Two lead batteries stand side by side on a removable tray. One piece must hold them down and together, and carry the whole pack by a handle. Five are needed a year.

Datum: the tray's upper face, midway between the batteries.
- Together the batteries are 196 mm long (x), 151 mm wide (y) and 95 mm high.
- The tray has M5 studs at x = ±115, y = ±14. It ends at x = −125.
- Foam pads, 5 mm thick, lie between this piece and the batteries' top and ends. They should be squeezed by 1.5 mm.
- A bought strap handle is fixed on top by two M5 fasteners 160 mm apart. Nothing may stand out below into the batteries.
- The terminals' caps begin at y = −54. Keep clear of them.
- The pack weighs 8.8 kg. Allow twice that for a jerk.

A strip folded to a hat does both jobs. It is 50 mm wide, well clear of the terminals, and folded from 2 mm 5052 sheet after laser cutting.

The pads set its inside. Each takes 3.5 mm when squeezed, so the hat is 203 mm long and 98.5 mm high inside. The squeeze takes up differences between batteries. The feet reach x = ±125 and have 5.5 mm holes for the four studs.

A jerk on the handle puts 170 N on two points 80 mm from the middle. The legs stand at 101.5 mm, so the top bends by 85 × 21.5 = 1,830 N mm. At the stud's hole 45 mm of width remain, which gives 61 MPa. That is a third of yield.

The two holes on top are drilled for press-in M5 studs. Their heads lie flush below, over the pad, and the handle comes off without opening the clamp.

The part in FreeCAD (millimetres):

```python
"""Battery clamp."""

import FreeCAD as App
import Part
from FreeCAD import Vector

CLEARANCE = {3: 3.4, 4: 4.5, 5: 5.5, 6: 6.6, 8: 9}
BEND_R = {2: 2, 3: 4, 4: 5}  # inside radius by thickness
BATTERY = (98, 151, 95)
TRAY_T = 2
TRAY_L = 250
STRAP_PITCH = 160
CLAMP_STUDS = [(x, y) for x in (-115, 115) for y in (-14, 14)]
CLAMP_W = 50
PAD_T = 5
PAD_SQUEEZE = 1.5
CLAMP_INSIDE = 2 * (BATTERY[0] + PAD_T - PAD_SQUEEZE)
CLAMP_H = BATTERY[2] + PAD_T - PAD_SQUEEZE + TRAY_T


def pair(dx=0, dy=0):
    return [(-dx / 2, -dy / 2), (dx / 2, dy / 2)]


STRAP_STUDS = pair(STRAP_PITCH)


def folded_section(points, thickness):
    """The section of a strip folded at right angles; the points are the corners of its middle line."""
    r = BEND_R[thickness] + thickness / 2
    points = [Vector(x, 0, z) for x, z in points]
    dirs = [(b - a).normalize() for a, b in zip(points, points[1:])]
    normals = [Vector(-d.z, 0, d.x) for d in dirs]

    def side(offset):
        edges = []
        first = start = points[0] + normals[0] * offset
        for i in range(1, len(points) - 1):
            p, u, v = points[i], dirs[i - 1], dirs[i]
            centre = p - u * r + v * r
            a = p - u * r + normals[i - 1] * offset
            b = p + v * r + normals[i] * offset
            middle = centre + (p - centre).normalize() * (a - centre).Length
            edges.append(Part.LineSegment(start, a).toShape())
            edges.append(Part.Arc(a, middle, b).toShape())
            start = b
        last = points[-1] + normals[-1] * offset
        edges.append(Part.LineSegment(start, last).toShape())
        return edges, first, last

    left, left_first, left_last = side(thickness / 2)
    right, right_first, right_last = side(-thickness / 2)
    end = Part.LineSegment(left_last, right_last).toShape()
    begin = Part.LineSegment(right_first, left_first).toShape()
    return Part.Face(Part.Wire(left + [end] + right[::-1] + [begin]))


t, leg, top = TRAY_T, (CLAMP_INSIDE + TRAY_T) / 2, CLAMP_H - TRAY_T / 2
section = folded_section([(-TRAY_L / 2, t / 2), (-leg, t / 2), (-leg, top), (leg, top), (leg, t / 2), (TRAY_L / 2, t / 2)], t)
clamp = section.translated(Vector(0, -CLAMP_W / 2, 0)).extrude(Vector(0, CLAMP_W, 0))
for places, d in ((CLAMP_STUDS, CLEARANCE[5]), (STRAP_STUDS, 5)):
    for x, y in places:
        clamp = clamp.cut(Part.makeCylinder(d / 2, CLAMP_H + 2, Vector(x, y, -1)))

result = clamp
Part.show(result)
```
